Handle for pulling a small module out of a network switch. It swings down from the front, frees the latch, then serves as the grip.
- Pivot: a cross slot 0.95 wide under a nose that is 12.3 wide. At mid-width, over 6.6, it opens out to 1.5 ahead of the pivot axis and 0.7 above it; from 1.1 below the axis this room is only 5.2 wide. Modules stand 16.25 apart, and the handle must stay within 15.
- Shut, it lies over the top of the nose, which is 8.6 above the pivot axis there. Ears ahead of there reach 9.2 from the axis, and the handle must swing clear of them.
- Behind the handle's sides stands a collar 13.7 wide. Its front is upright, 0.475 behind the pivot axis; from 5.85 above the axis it slopes back at 45 degrees, and the shut handle rests on that slope.
- A latch toe, 1.8 wide at mid-width, lies 0.8 below the pivot axis and slopes down at 20 degrees ahead of it. The handle must press it to 1.4 below, but leave it alone for the first 50 degrees of swing.
- A plastic grip 2.1 in diameter will be moulded on the top bar. On its way it must spring about 0.2 over a bead whose crown is 9.63 from the pivot axis.
- One finger, 10 N at most.
- 200,000 a year.

Pivot, arms, grip bar and cam can all be one wire. I use 0.8 hard 301 stainless, bent on a CNC former with 1.0 radii on the centre line.

The arms stand 13.3 apart, which clears the nose by 0.1 each side and makes the loop 14.1 wide. They rise 6, then slope back at 45 degrees over the nose. That puts the top bar 10.5 from the pivot, so the grip overlaps the bead by 0.17.

The cam is a crank in the bottom bar with a throw of 1.0. Shut, it points forward and 10 degrees up, so about half of the swing passes before it comes down on the toe. At the bottom its underside is 1.0 + 0.4 = 1.4 below the axis.

The wire's ends stop 0.6 apart in the top bar, 3 off centre, and the grip alone bridges the gap. A pull at the middle bends the bar most at the middle. With rigid arms the bending would vanish at the quarter points, 3.3 out; these arms are the same wire and yield, which moves that place to about 4.5 out. At 3 out the joint still takes about a third of the middle's bending. At 10 N that is some 8 N mm, or 8 / (π × 2.1³ / 32) = 9 MPa in the grip, which is low for nylon.

The model, in FreeCAD:

```python
"""Bail. Wire loop about its pivot; the crank points forward and a little up when shut, and down when it releases."""

from math import cos, radians, sin, tan

import FreeCAD as App
import Part
from FreeCAD import Vector

NOSE_W = 12.3
WIRE, WIRE_R = 0.8, 1
END_X, END_GAP = 3, 0.6  # the wire's ends meet off centre, where a pull bends the top bar less
KNEE = 6
BAIL_REACH = 3.8
SIDE_PLAY = 0.1
LEG_X = NOSE_W / 2 + SIDE_PLAY + WIRE / 2
THROW = 1
CRANK_LEAD = 10
CRANK_X = 2
CRANK_RAMP = 1
HALF_BAIL = [Vector(LEG_X, BAIL_REACH, KNEE + BAIL_REACH), Vector(LEG_X, 0, KNEE), Vector(LEG_X, 0, 0),
             Vector(CRANK_X + CRANK_RAMP, 0, 0),
             Vector(CRANK_X, -THROW * cos(radians(CRANK_LEAD)), THROW * sin(radians(CRANK_LEAD)))]
BAIL_PATH = [Vector(END_X + END_GAP / 2, BAIL_REACH, KNEE + BAIL_REACH), *HALF_BAIL,
             *[Vector(-p.x, p.y, p.z) for p in reversed(HALF_BAIL)],
             Vector(END_X - END_GAP / 2, BAIL_REACH, KNEE + BAIL_REACH)]


def rounded_path(points, radius):
    """Wire through the points, with an arc at each corner."""
    edges = []
    start = points[0]
    for before, corner, after in zip(points, points[1:], points[2:]):
        back = (before - corner).normalize()
        ahead = (after - corner).normalize()
        half = back.getAngle(ahead) / 2
        trim = radius / tan(half)
        arc_start = corner + back * trim
        arc_mid = corner + (back + ahead).normalize() * (radius / sin(half) - radius)
        arc_end = corner + ahead * trim
        edges.append(Part.LineSegment(start, arc_start).toShape())
        edges.append(Part.Arc(arc_start, arc_mid, arc_end).toShape())
        start = arc_end
    edges.append(Part.LineSegment(start, points[-1]).toShape())
    return Part.Wire(edges)


path = rounded_path(BAIL_PATH, WIRE_R)
profile = Part.Wire([Part.makeCircle(WIRE / 2, BAIL_PATH[0], Vector(1, 0, 0))])
bail = path.makePipeShell([profile], True, False, 1)

result = bail
Part.show(result)
```
